A brace of 35 × 2.5 mm round tube ties the seat upright of a training machine to its tower. At the tower an M8 bolt goes straight across the tube, 18 mm from its open end, and clamps it against a nut in the tower's post. The bolt has to be tight enough for the joint never to slip, but the bare tube would flatten under it. The end stays in view at calf height, so it must also be closed and smooth. One for each machine makes 120 a year.

The tube needs a core where the bolt crosses it, and a cap at its end; one turned piece does both. I make it solid, from S235 bar.

The shank is 29.7 mm in diameter for the tube's 30 mm bore, so it slides in and still supports the wall before it can flatten. It is 36 mm long, twice the bolt's distance from the end, so the 9 mm cross hole lies in its middle with equal metal on both sides. A 1 mm chamfer starts it into the tube.

The head is as wide as the tube, 35 mm, and 3 mm thick with a 1 mm chamfer. It stops the plug at the right depth, so that its hole meets those in the tube, and gives the weld an edge to run along.

CAD program (CadQuery, mm):

```python
"""Cross tube plug. Solid, so that the brace's bolt can't crush the tube."""

import cadquery as cq

BRACE_TUBE = dict(type="tube", d=35, wall=2.5)
TOWER_Y = 550
BRACE_END = 568
INSERT_L = 36
CLEAR = {3: 3.4, 4: 4.5, 5: 5.5, 6: 6.6, 8: 9, 10: 11, 12: 13.5}

BRACE_R = BRACE_TUBE["d"] / 2
BRACE_PLUG_R = BRACE_R - BRACE_TUBE["wall"] - 0.15
BRACE_PLUG = [
    (0, -INSERT_L),
    (BRACE_PLUG_R - 1, -INSERT_L),
    (BRACE_PLUG_R, -INSERT_L + 1),
    (BRACE_PLUG_R, 0),
    (BRACE_R, 0),
    (BRACE_R, 2),
    (BRACE_R - 1, 3),
    (0, 3),
]

plug = cq.Workplane("XZ").polyline(BRACE_PLUG).close().revolve(360, (0, 0, 0), (0, 1, 0))

bolt_hole = (
    cq.Workplane("YZ", origin=(0, 0, TOWER_Y - BRACE_END))
    .circle(CLEAR[8] / 2)
    .extrude(BRACE_R, both=True)
)

result = plug.cut(bolt_hole)
```
